The body between a robot's forearm and its hand carries 2.0 kN m about the forearm's axis and 1.94 kN m about the bend axis at peak, and should be light. From the crossing of these axes: the roll reducer's face lies 210 mm back, with a 79.9 mm spigot 4 mm high and twelve M10 on 122 mm, driven from the front on 18 mm washers; a shaft on the forearm's axis has two bearings 50 x 80 x 16 between 105 and 206 mm back and a bevel gear 75 mm across that enters from the rear. The bend reducer seats 81 mm to the right, with a 152 mm spigot and twelve M8 in pairs on 174 mm; on the left, a 65 x 90 x 13 bearing, 64 mm out against a seal sleeve 10 mm long, carries the hand, and two 20 x 52 x 15 bearings, 42 and 60 mm out, carry a cross shaft. A 10 mm dowel on the left of the roll reducer's screw circle and an 8 mm one at the front of the bend reducer's locate the body. The body runs up to 40 K warmer than the hall; 600 a year.

Light, hollow and with bores on two axes: that calls for a sand casting in A356.

A drum 212 mm across takes the bend reducer. An oval neck swells into it and ends at an 18 mm flange on the roll reducer. There the neck is 102 mm across, and the 103 mm step machined at its foot leaves the washers 0.5 mm. Its smallest section, 99 mm wide, 96 mm high and 80 mm inside, sees 1.94 kN m / 47,700 mm³ = 41 MPa of bending and 2.0 kN m / 101,000 mm³ = 20 MPa of shear at peak, together √(41² + 3 x 20²) = 54 MPa. A356 in temper T6 yields at about 165 MPa.

The 82 mm core lies off the oval's middle, so the oval alone would leave only 3.8 mm of wall about 50 mm back, above and below on its left. A sand casting of this size wants about 5 mm, and the torque alone would put up to 2.0 kN m / (2 x 7300 mm² x 3.8 mm) = 36 MPa of shear there, which counts as 62 MPa. So a round 94 mm across on the forearm's axis is joined to the neck from 20 to 100 mm back. It gives 6 mm of wall and stays within the neck's height and width. The shear there is then 2.0 kN m / (2 x 7300 mm² x 6 mm) = 23 MPa, and with 1.94 kN m / 66,000 mm³ = 29 MPa of bending it makes √(29² + 3 x 23²) = 49 MPa, less than in the smallest section.

One 80 mm bore from the rear holds both shaft bearings and also centres the reducer's spigot, so shaft and reducer share an axis. It ends on a shoulder at 105 mm, opened to 76.5 mm so that the bevel gear passes.

On the left, a trunnion carries the hand's bearing outside and the cross shaft's bearings inside. Aluminium grows away from steel rings, so the 80 mm bore is 0.04 mm tight. At 40 K it loses 80 x 10e-6 x 40 = 0.032 mm and, in the middle of the fit, still grips. The loosest pair that R7 allows is 0.019 mm tight and ends 0.013 mm free. The gear's force does not turn round these outer rings, and rings so loaded may have a sliding fit, so R7 can stay.

CAD program (build123d, mm):

```python
"""Wrist body."""

import math
from collections import namedtuple
from functools import cache
from build123d import *

STOCK = 3  # on the machined faces of castings
SNUG = 0.01
LIGHT_GRIP = {52: 0.03, 80: 0.04, 90: 0.05, 110: 0.06}  # interference of outer rings in aluminium, by their size: in the middle of the fit it lasts to 50 K over the room's warmth; the casting is warmed to 80 C to take them
DOWEL = (10, 24)
SMALL_DOWEL = (8, 20)
ZERO_PIN = 6  # each axis but the first is zeroed where gauge pins in its two links stand in line
SIDES = (1, -1)
BEVEL_BACK = 42  # of the small bevel gears, from their apex
WRIST_SPIGOT_D = 152
WRIST_CASE_PCD = 174
WRIST_CASE_Z = 40
ROLL_CARRIER_PCD = 122
BEARINGS = {"6820": (100, 125, 13, 310), "6216": (80, 140, 26, 1450), "6010": (50, 80, 16, 260), "6913": (65, 90, 13, 210), "16007": (35, 62, 9, 110),
            "6304": (20, 52, 15, 145), "6004": (20, 42, 12, 69), "6904": (20, 37, 9, 37), "30212": (60, 110, 23.75, 900), "30208": (40, 80, 19.75, 420)}
CIRCLIPS = {20: (1.2, 19, 1.3, 2.6), 36: (1.75, 34, 1.85, 4), 50: (2, 47, 2.15, 5.1), 52: (2, 55, 2.15, 4.7), 80: (2.5, 83.5, 2.65, 7), 90: (3, 93.5, 3.15, 7.6)}
NARROW_WASHERS = {10: (10.5, 18, 1.6), 12: (13, 20, 2)}  # ISO 7092
ROLL_Y, BARREL_R, DRUM_R, DRUM_X = 210, 53, 106, -81  # from the wrist centre
NECK_ROWS = [(0, -68, 46, 48), (48, -76, 48, 48), (95, -70, 49, 48), (140, -50, 49, 48), (191, -51, 51, 51)]
DRUM_BOSS_H, DRUM_BOSS_RISE, NOSE_BOSS = 76, 3, (12, 30, 60)  # the boss on the barrel's front: x, radius, reach
BEND_OUT_X = DRUM_X - WRIST_CASE_Z
LEG_X0 = 52
CROSS_GEAR_X = 75
WAYS = {"+X": (1, 0, 0), "-X": (-1, 0, 0), "+Y": (0, 1, 0), "-Y": (0, -1, 0), "+Z": (0, 0, 1), "-Z": (0, 0, -1)}
Seat = namedtuple("Seat", "name place d depth cored over boss lead", defaults=(0, 0, STOCK + 1, 0, 0))  # a round face or bore; boss: the spigot that stays in it
Pad = namedtuple("Pad", "name place w h over", defaults=(STOCK + 1,))
Holes = namedtuple("Holes", "name places d depth kind counter through pitch", defaults=("drill", None, False, None))  # kind: drill, tap or ream
Slot = namedtuple("Slot", "name place w length depth")


def shaft_for(bearing):
    """k5"""
    return BEARINGS[bearing][0] + SNUG


def bore_for(bearing, light=False):
    """N7 in iron and steel, R7 in aluminium."""
    d = BEARINGS[bearing][1]
    return d - (LIGHT_GRIP[d] if light else SNUG)


def facing(at, up, turn=0):
    """The place at a point whose z looks along an axis."""
    return Plane(at, x_dir=(0, 1, 0) if "X" in up else (1, 0, 0), z_dir=WAYS[up]).location * Rot(0, 0, turn)


def polar(r, angle):
    return r * math.cos(math.radians(angle)), r * math.sin(math.radians(angle))


def ring(place, pcd, count, z=0, flip=False):
    """Places on a bolt circle, half a pitch off the place's x."""
    return [place * Pos(*polar(pcd / 2, 360 * (k + 0.5) / count), z) * Rot(180 * flip, 0, 0) for k in range(count)]


def spots(place, points, z=0):
    return [place * Pos(u, v, z) for u, v in points]


def outline(points):
    """The face within corners (u, v) or (u, v, radius)."""
    if sum(a[0] * b[1] - a[1] * b[0] for a, b in zip(points, [*points[1:], points[0]])) < 0:
        points = points[::-1]
    at, arcs = [Vector(p[0], p[1]) for p in points], []
    for k, p in enumerate(at):
        r = points[k][2] if len(points[k]) > 2 else 0
        a, b = (at[k - 1] - p).normalized(), (at[(k + 1) % len(at)] - p).normalized()
        half = math.radians(a.get_angle(b)) / 2
        arcs.append((p + a * r / math.tan(half), p + (a + b).normalized() * (r / math.sin(half) - r), p + b * r / math.tan(half)) if r else (p,))
    edges = []
    for arc, after in zip(arcs, arcs[1:] + arcs[:1]):
        edges += [Edge.make_three_point_arc(*arc)] if len(arc) > 1 else []
        edges += [Edge.make_line(arc[-1], after[0])] if (arc[-1] - after[0]).length > 1e-6 else []
    return Face(Wire(edges))


def disc(r, u=0, v=0):
    return Face(Wire.make_circle(r)).moved(Pos(u, v))


def span(u0, u1, v0, v1, r=0):
    return outline([(u0, v0, r), (u1, v0, r), (u1, v1, r), (u0, v1, r)])


def oblong(w, h, r=0, u=0, v=0):
    return span(u - w / 2, u + w / 2, v - h / 2, v + h / 2, r)


def on_x(x, face):
    """A sketch in y and z; it extrudes toward +x."""
    return Plane.YZ.offset(x) * face


def on_y(y, face):
    """A sketch in x and z; it extrudes toward -y."""
    return Plane.XZ.offset(-y) * face


def on_z(z, face):
    return Plane.XY.offset(z) * face


def half_section(points):
    """Corners (r, z), to be revolved about z."""
    return on_y(0, outline(points))


def faired(rows, count):
    """Rows at even steps on curves through the given ones that never overshoot them."""
    rates = [[(v - u) / (b[0] - a[0]) for u, v in zip(a, b)] for a, b in zip(rows, rows[1:])]
    slopes = [rates[0], *([2 * p * q / (p + q) if p * q > 0 else 0 for p, q in zip(a, b)] for a, b in zip(rates, rates[1:])), rates[-1]]
    result = []
    for i in range(count):
        s = rows[0][0] + (rows[-1][0] - rows[0][0]) * i / (count - 1)
        k = max(j for j in range(len(rates)) if rows[j][0] <= s)
        h = rows[k + 1][0] - rows[k][0]
        t = (s - rows[k][0]) / h
        result.append([(1 + 2 * t) * (1 - t) ** 2 * a + t * (1 - t) ** 2 * h * p + t * t * (3 - 2 * t) * b + t * t * (t - 1) * h * q
                       for a, b, p, q in zip(rows[k], rows[k + 1], slopes[k], slopes[k + 1])])
    return result


def cutters(cuts):
    """What machining takes away."""
    def spun(points, place):
        return Solid.revolve(half_section(points), 360, Axis.Z).moved(place)
    result = []
    for c in cuts:
        if isinstance(c, Seat):
            r, b = c.d / 2, c.boss / 2
            inner = [(b - c.lead, c.over), (b - c.lead, 0), (b, -c.lead)] if b and c.lead else [(b, c.over)]
            outer = [(r, -c.lead), (r + c.lead, 0), (r + c.lead, c.over)] if c.lead and not b else [(r, c.over)]
            result.append(spun([*inner, (b, -c.depth), (r, -c.depth), *outer], c.place))
        elif isinstance(c, Pad):
            result.append(Solid.extrude(oblong(c.w, c.h, 10), (0, 0, c.over)).moved(c.place))
        elif isinstance(c, Slot):
            result.append(Solid.extrude(on_z(-c.depth, oblong(c.length, c.w, c.w / 2)), (0, 0, c.depth + 1)).moved(c.place))
        else:
            mouth = [(c.d / 2, -c.counter[1]), (c.counter[0] / 2, -c.counter[1]), (c.counter[0] / 2, 1)] if c.counter else [(c.d / 2, 1)]
            result += [spun([(0, 1), (0, -c.depth), (c.d / 2, -c.depth), *mouth], p) for p in c.places]
    return result


def bore_groove(d, place):
    """For a circlip in an aluminium bore, from a place outward."""
    _, root, w, _ = CIRCLIPS[d]
    return Seat("circlip groove", place * Pos(0, 0, w), root, w, d - LIGHT_GRIP[d], over=0)


def dowel_holes(name, places, size=DOWEL):
    return Holes(name, places, size[0], size[1] / 2, "ream")


def zero_holes(places, depth=12):
    return Holes("zero pins", places, ZERO_PIN, depth, "ream")


BEND_BEARING_Y = 105
ROLL_OUT = facing((0, ROLL_Y, 0), "-Y")
BEND_OUT = facing((BEND_OUT_X, 0, 0), "-X")
CASE_POINTS = [polar(WRIST_CASE_PCD / 2, 30 + 60 * k + s * 10) for k in range(6) for s in SIDES]
ROLL_DOWEL = Pos(ROLL_CARRIER_PCD / 2, 0)
CASE_DOWEL = Pos(-WRIST_CASE_PCD / 2, 0, -WRIST_CASE_Z)
TRUNNION_X0 = 54
TRUNNION_X1 = 81
CARTRIDGE_SHOULDER = BEVEL_BACK - 4
WRIST_FLANGE_T, LAND_Y = 18, BEND_BEARING_Y - 6
WRIST_SCREWS = ring(ROLL_OUT, ROLL_CARRIER_PCD, 12, WRIST_FLANGE_T)
WRIST_PORTS = [facing((NOSE_BOSS[0], 0, s * (BARREL_R + 0.5)), up) for s, up in ((-1, "-Z"), (1, "+Z"))]


def cartridge_cuts(y, top):
    """A cross shaft's two bearings lie between this bore's shoulder and its circlip; the bevel gear goes on from inside."""
    return [Seat("cartridge bore", facing((top, y, 0), "+X"), bore_for("6304", light=True), top - BEVEL_BACK, 44, lead=0.5),
            bore_groove(BEARINGS["6304"][1], facing((CROSS_GEAR_X, y, 0), "+X"))]


def case_cuts(place):
    """Where a wrist reducer's case is bolted on."""
    face = place * Pos(0, 0, -WRIST_CASE_Z)
    return [Seat("reducer face", face, 2 * DRUM_R + 6, cored=140), Seat("reducer pilot", face, WRIST_SPIGOT_D, 18, 60, lead=1),
            Holes("reducer screws", spots(face, CASE_POINTS), 8, 16, "tap"), dowel_holes("reducer dowel", [place * CASE_DOWEL], SMALL_DOWEL)]


WRIST_BODY_CUTS = [
    Seat("roll face", facing((0, ROLL_Y, 0), "+Y"), 156, cored=70),
    Seat("shaft bearing seat", facing((0, ROLL_Y, 0), "+Y"), bore_for("6010", light=True), ROLL_Y - BEND_BEARING_Y, 72, lead=0.5),
    Seat("gear way", facing((0, BEND_BEARING_Y, 0), "+Y"), 76.5, BEND_BEARING_Y - LAND_Y + 2, 72, over=1),
    Seat("screw face", ROLL_OUT * Pos(0, 0, WRIST_FLANGE_T), 156, boss=ROLL_CARRIER_PCD - NARROW_WASHERS[10][1] - 1),
    *case_cuts(BEND_OUT),
    Seat("trunnion end", facing((TRUNNION_X1, 0, 0), "+X"), 80, cored=40),
    Seat("trunnion", facing((TRUNNION_X1, 0, 0), "+X"), 2 * BARREL_R + 4, TRUNNION_X1 - TRUNNION_X0, boss=shaft_for("6913"), lead=0.5),
    *cartridge_cuts(0, TRUNNION_X1),
    Holes("roll screws", WRIST_SCREWS, 11, WRIST_FLANGE_T, through=True),
    dowel_holes("roll dowel", [ROLL_OUT * ROLL_DOWEL * Rot(180, 0, 0)]),
    Holes("grease ports", WRIST_PORTS, 10, 15, "tap", through=True, pitch=1),
    Holes("gauge holes", spots(facing((DRUM_X + 24, -DRUM_R - DRUM_BOSS_RISE, 0), "-Y"), [(0, s * 7) for s in SIDES]), 4, 8, "tap"),
    zero_holes([Pos(0, ROLL_Y - WRIST_FLANGE_T / 2, 73), facing((DRUM_X + 7, DRUM_R, 0), "+Y")], 10)]


def neck_section(y, x0, x1, h):
    """An ellipse."""
    arcs = [Edge.make_ellipse((x1 - x0) / 2, h, start_angle=a, end_angle=a + 30) for a in range(0, 360, 30)]
    return on_y(y, Pos((x0 + x1) / 2, 0) * Face(Wire(arcs)))


def drum_boss():
    """On the drum's front; the zeroing gauge of the bend axis is screwed to it."""
    r = DRUM_R + DRUM_BOSS_RISE
    with BuildPart(mode=Mode.PRIVATE) as boss:
        revolve(outline([(DRUM_X + 9, 0), (DRUM_X + 9, r, 6), (-44, r, 14), (-27, 90, 12), (-27, 0)]), Axis.X)
        extrude(on_x(-100, span(-150, -20, -DRUM_BOSS_H / 2, DRUM_BOSS_H / 2)), 100, mode=Mode.INTERSECT)
        fillet(boss.faces().filter_by(Axis.Z).edges().filter_by(lambda e: e.center().Y < -21), 5)
    return boss.part


@cache
def wrist_body_casting():
    x, r, reach = NOSE_BOSS
    with BuildPart() as body:
        revolve(outline([(DRUM_X - STOCK, 0), (DRUM_X - STOCK, -DRUM_R), (DRUM_X + 10, -DRUM_R), (-50, 1 - DRUM_R, 22), (-28, -BARREL_R, 12), (LEG_X0 - 2, -BARREL_R, 4), (LEG_X0 - 2, -36), (TRUNNION_X1 + STOCK, -35.5),
                         (TRUNNION_X1 + STOCK, 0)]), Axis.X)
        loft([neck_section(*row) for row in faired(NECK_ROWS, 20)])
        fillet(body.edges(Select.NEW), 12)
        add(drum_boss())
        fillet(body.edges(Select.NEW), 5)
        revolve(outline([(0, -20), (r + 1, -20), (r - 1, -reach, 6), (0, -reach)]).moved(Pos(x, 0)), Axis((x, 0, 0), (0, 1, 0)))
        fillet(body.edges(Select.NEW), 4)
        revolve(outline([(0, ROLL_Y - WRIST_FLANGE_T - 2), (73, ROLL_Y - WRIST_FLANGE_T - 2), (73, ROLL_Y + STOCK), (0, ROLL_Y + STOCK)]), Axis.Y)
        extrude([port * disc(11) for port in WRIST_PORTS], -10)
        extrude(on_y(100, disc(47)), 80)  # keeps 6 of wall round the core, which lies off the oval neck's middle
        revolve(outline([(-100, 0), (-100, 73), (DRUM_X + 15, 73), (DRUM_X + 15, 46), (-50, 41), (CARTRIDGE_SHOULDER, 41, 6), (CARTRIDGE_SHOULDER, 23), (100, 23), (100, 0)]), Axis.X, mode=Mode.SUBTRACT)
        revolve(outline([(0, 0), (36, 0), (36, 22), (41, 29), (41, LAND_Y - 5), (36.5, LAND_Y), (36.5, ROLL_Y + 10), (0, ROLL_Y + 10)]), Axis.Y, mode=Mode.SUBTRACT)  # 3.5 clear of the bevel gears
    return body.part


blank = wrist_body_casting()
cuts = WRIST_BODY_CUTS

with BuildPart() as piece:
    add(blank)
    add(cutters([c for c in cuts if not isinstance(c, Holes)]), mode=Mode.SUBTRACT, clean=False)
    add(cutters([c for c in cuts if isinstance(c, Holes)]), mode=Mode.SUBTRACT)

result = piece.part
```
